The base joint of a robot arm stands on this part, which sits on a ground steel plate and passes on up to 1,147 Nm of tilting or turning; 300 are needed a year. On the arm's axis, the plate has eight M10 threads for 25 mm screws on a 210 mm circle starting at 22.5°, and two 8 mm dowels, 8 mm proud, at 0° and 180° on it, while from above the joint's 160 mm pilot enters 25 mm, held by eight radial M10 countersunk screws at the same angles, 13 mm below the part's top, and clocked by a 5 mm pin that stands out 6 mm at 0° and 75 mm radius. The joint's housing above is 198 mm across, cables and an air hose pass through the middle, and a breather plug with M12 x 1.5 thread and 30 mm head must vent the arm's inside at 270°.

All main faces are round, so the foot is turned from hollow 6061 bar, then milled and drilled. The pilot's seat is a 160 mm bore with JS7 tolerance, 25 mm deep, on a ledge that narrows to 140 mm and leaves the cables free.

The outside tapers from a 240 mm flange, 12 mm thick, to the housing's 198 mm. Bolts and radial screws share their angles, so one milled pocket, 54 mm wide, serves each pair. The ribs left between the pockets stiffen the flange. A ninth pocket takes the breather and removes one rib, leaving seven.

The height of 58 mm stacks the heads: bolts up to 22 mm, countersunk heads from about 34 to 56 mm. Behind the pockets, 16 mm of wall remains for the countersinks. The most loaded bolt sees 4 x 1,147 / (8 x 0.21) = 2.7 kN. The clocking hole is blind, 7 mm deep, so its pin can't fall through.

The part in build123d (millimetres):

```python
"""Foot."""

from math import cos, radians, sin, tan
from types import SimpleNamespace
from build123d import *

FOOT_D, FOOT_HEIGHT, FOOT_FLANGE, FOOT_PCD, FOOT_BOLTS = 240, 58, 12, 210, 8
FOOT_POCKET_W, FOOT_POCKET_AT, FOOT_POCKET_R, BREATHER_Z, BREATHER_BORE = 54, 96, 9, 28, 6
SEAM = 1
LEAD_IN = 0.5
COLLAR_FIT = 0.02  # so close that the radial screws draw each collar tight on its pilot, and friction carries the link
RADIAL_SCREWS = 8
PILOT = 5
COLLAR_FLOOR = 10
PIN_HOLE = 7
BEARING_W = 7
SEAT_PLATE = 5
LIP = 3
SHAFT_STUB = 5.5
HEAD_POST = 15
BOARD_POST = 8
BRIDGE_POST = 18
PCB = 1.6
BRAKE_LEAD_ANGLE = 266
ENCODER_LEAD_ANGLE = 243
BRIDGE_T = 3
GUARD_GRIP = 3
PIPE_WALL = 0.5
PIPE_STOP = 2
AIR_NECK_WALL = 3
AIR_ROOF = 1.5
PUSH_IN = {8: (12, 10, 15.5, 3), 10: (15, 12, 19, 3.5)}  # push-in cartridge by hose: its seat's bore and depth, depth of the hose's stop, height of its release ring
PAD_GAP = 1
BAND_T = 0.5


def joint_size(**sizes):
    """One size of joint. z runs along its axis, from the output face into the housing; the side branch points along +x."""
    j = SimpleNamespace(**sizes)
    j.collar = j.band - SEAM
    j.band_r = j.branch_r - BAND_T
    j.wave_z = PILOT + 1
    j.shaft_z = j.wave_z + j.counterface
    j.bearing_z = j.gear_l + SEAT_PLATE - BEARING_W
    j.seal_z = j.bearing_z - LIP - j.seal_w
    j.ledge_z = j.gear_l + j.case_flange
    j.floor_z = j.ledge_z + j.ledge
    j.stator_z = j.gear_l + SEAT_PLATE + 2
    j.stack_z = j.stator_z + j.end_turn
    j.lead_z = j.stack_z + j.stack + j.end_turn
    j.wall_z = j.lead_z + 2
    j.back_z = j.wall_z + BEARING_W + LIP
    j.brake_top = j.back_z + j.brake_h
    j.shaft_end = j.brake_top + SHAFT_STUB
    j.head_z = j.brake_top + HEAD_POST
    j.board_z = j.head_z + PCB + BOARD_POST
    j.tube_end = j.board_z + PCB + 1 + GUARD_GRIP
    j.bridge_z = j.board_z + PCB + BRIDGE_POST
    j.air_z = j.bridge_z + BRIDGE_T
    j.case_d = j.stator_d + 2 * j.case_wall
    j.seat_d = j.stator_d + 3
    j.spigot_d = j.spline_d + 4
    j.pilot_r = (j.flange_d - COLLAR_FIT) / 2
    j.throat_d = j.flange_d - 2 * COLLAR_FLOOR
    j.sink_h = j.board_z - PAD_GAP - j.back_z
    j.case_thread = j.case_screw[1] - (j.ledge_z - j.ring_z) + 2
    j.radial_thread = j.radial_screw[1] - (j.band_r - 1 - j.flange_d / 2) + 0.5 * j.radial_screw[0]
    return j


def air_head(name, pipe, hose, ear_pcd, ear_angles, port_z=0, height=0, dip=0, stop=PIPE_STOP):
    """One kind of head. It stands on z = 0, and the pipe comes from below and ends short of stop.
    An elbow's hose leaves the axis at port_z, along +x and dip degrees downward; a coupling's leaves along +z."""
    h = SimpleNamespace(name=name, pipe=pipe, hose=hose, ear_pcd=ear_pcd, ear_angles=ear_angles, port_z=port_z, angled=port_z > 0, dip=dip, stop=stop)
    h.seat_d, h.seat_l, h.hose_l, h.ring_l = PUSH_IN[hose]
    h.width, h.neck_d, h.way_d = 2 * hose, pipe + 2 * AIR_NECK_WALL, pipe - 2 * PIPE_WALL
    setback = round(hose / 2 * tan(radians(dip)))  # keeps a raked hose's end out of the pipe's air way
    h.reach = h.hose_l + (pipe / 2 - 1 + setback if h.angled else stop + 2)
    h.height = height or h.reach
    h.way_l, h.way_top = h.reach - setback / 2, min(port_z + pipe / 2, h.height - AIR_ROOF)
    h.port = Pos(0, 0, port_z) * Rot(Y=90 + dip if h.angled else 0) * Pos(0, 0, h.reach)
    return h


LARGE_ELBOW = air_head("Large air elbow", 8, 10, 54, (90, 270), port_z=10, height=20)
LARGE = dict(kit="Large", tube_d=35, tube_bore=32, tube_bearing=(44, 5), shaft_bore=37, hub_d=48, journal=50, bearing_d=65, seal_w=8, v_ring=(4, 6), counterface=0,
             brake_d=110, brake_h=18, head_d=102, brake_screw=(4, 25), post_pcd=92, inner_ring_d=56, outer_ring_d=72, air=LARGE_ELBOW,
             board_d=140, board_flat=58, lead_w=12, lead_r=63, bridge_x=42, tab=(25, 235), tie_lean=35, motor_pins="UVWUVW",
             plugs={"branch": (42, 269), "tube": (48, 216), "motor": (44, 148), "brake": (65, BRAKE_LEAD_ANGLE), "encoder": (64, ENCODER_LEAD_ANGLE),
                    "branch signals": (58, 66), "tube signals": (62, 222)})
SHOULDER = joint_size(name="Shoulder", barrel_r=99, branch_r=99, mouth=123, neck=131, blend=5, band=26, wall=6,
                      cap_r=96, cap_bore=180, rim=46, slant=30, crown=120, rim_top=106, cap_corner=15, cap_dome=4000,
                      gear_d=190, gear_l=58, ring_z=19, spline_d=152, spline_bore=118, wave_w=20, ratio=160,
                      case_pcd=178, case_screws=12, case_screw=(6, 60), case_flange=8, case_wall=4, ledge=22, ledge_bore=164, pin=5, assembly_screw=4,
                      flange_d=160, flange_pcd=138, flange_pocket=102, flange_screw=(6, 30), radial_screw=(10, 35),
                      stator_d=140, stator_bore=88, stack=26, end_turn=8, **LARGE)
CLEAR = {3: 3.4, 4: 4.5, 5: 5.5, 6: 6.6, 8: 9, 10: 11, 12: 13.5}
SUNK_HEAD = 2.24  # ISO 10642, in diameters
CUT = Mode.SUBTRACT


def circle(d, count, z=0, half_step=False):
    """Places on a bolt circle; count is a number or the angles."""
    angles = count if isinstance(count, tuple) else [(k + half_step / 2) * 360 / count for k in range(count)]
    return [Pos(d / 2 * cos(radians(a)), d / 2 * sin(radians(a)), z) for a in angles]


def outward(r, angle, z):
    """A place on a cylinder, with its z pointing away from the axis."""
    return Rot(Z=angle) * Pos(r, 0, z) * Rot(Y=90)


def spokes(r, z, count=RADIAL_SCREWS):
    return [outward(r, (k + 0.5) * 360 / count, z) for k in range(count)]


def flipped(places):
    return [p * Rot(X=180) for p in places]


def collar_pin(j, z, angle=0):
    return circle(j.flange_d - COLLAR_FLOOR, (angle,), z)


def half_section(points, edge=LEAD_IN):
    """The sketch of a turned piece, from (radius, z) or (radius, z, corner radius); square outer corners get a lead-in chamfer."""
    spots = [Vector(p[0], p[1]) for p in points]
    sense = sum(a.cross(b).Z for a, b in zip(spots, spots[1:] + spots[:1]))
    outline = []
    for given, before, here, after in zip(points, spots[-1:] + spots, spots, spots[1:] + spots[:1]):
        come, go = here - before, after - here
        if edge and len(given) == 2 and here.X > 0 and come.cross(go).Z * sense > 0 and abs(come.dot(go)) < 1e-6:
            size = min(edge, 0.3 * come.length, 0.3 * go.length)
            outline += [here - come.normalized() * size, here + go.normalized() * size]
        else:
            outline.append(here)
    with BuildSketch(Plane.XZ) as sketch:
        Polygon(*(outline if sense > 0 else outline[::-1]), align=None)
        for r, z, radius in (p for p in points if len(p) == 3):
            fillet(sketch.vertices().sort_by_distance((r, z, 0))[0], radius)
    return sketch.sketch


def turn(points, edge=LEAD_IN, mode=Mode.ADD, at=Location()):
    revolve(at * half_section(points, edge), Axis.Z.located(at), mode=mode)


def rod(d, z0, z1, places=(Location(),), mode=Mode.ADD):
    with Locations(*[p * Pos(0, 0, (z0 + z1) / 2) for p in places]):
        Cylinder(d / 2, abs(z1 - z0), mode=mode)


def slab(length, width, z0, z1, radius=0, at=Location(), mode=Mode.ADD):
    with BuildSketch(Plane(at).offset(z0)) as sketch:
        if radius:
            RectangleRounded(length, width, radius)
        else:
            Rectangle(length, width)
    extrude(sketch.sketch, z1 - z0, mode=mode)


def holes(d, depth, places=(Location(),)):
    """Plain holes that go in against each place's z."""
    rod(d, -depth, 0, places, CUT)


def countersunk(d, depth, places, below=1):
    r, top = CLEAR[d] / 2, SUNK_HEAD * d / 2 + below
    cutter = revolve(half_section([(0, -depth), (r, -depth), (r, r - top), (top + 0.3, 0.3), (0, 0.3)], 0), Axis.Z, mode=Mode.PRIVATE)
    with Locations(*[p * Rot(Z=30) for p in places]):
        add(cutter, mode=CUT)


def foot_pockets():
    """Angle and width of the pockets between the foot's ribs: one for each bolt, one for the breather."""
    return [((k + 0.5) * 360 / FOOT_BOLTS, FOOT_POCKET_W) for k in range(FOOT_BOLTS)] + [(270, FOOT_POCKET_W)]


j, top = SHOULDER, FOOT_HEIGHT
r = j.flange_d / 2
with BuildPart() as foot:
    turn([(j.throat_d / 2, 0), (FOOT_D / 2, 0), (FOOT_D / 2, FOOT_FLANGE - 2), (j.branch_r, top), (r, top), (r, top - j.collar), (j.throat_d / 2, top - j.collar)], 1)
    for angle, width in foot_pockets():
        slab(60, width, FOOT_FLANGE, top, FOOT_POCKET_R, Rot(Z=angle) * Pos(FOOT_POCKET_AT + 30, 0), CUT)
    holes(CLEAR[10], FOOT_FLANGE, circle(FOOT_PCD, FOOT_BOLTS, FOOT_FLANGE, True))
    holes(8, 12, flipped(circle(FOOT_PCD, 2)))
    holes(j.pin, PIN_HOLE, collar_pin(j, top - j.collar))
    countersunk(j.radial_screw[0], FOOT_POCKET_AT - r + 2, spokes(FOOT_POCKET_AT, top - j.band / 2))
    for d, depth in ((12, 11.5), (10.5, 14), (BREATHER_BORE, 30)):
        holes(d, depth, [outward(FOOT_POCKET_AT, 270, BREATHER_Z)])

result = foot.part
```
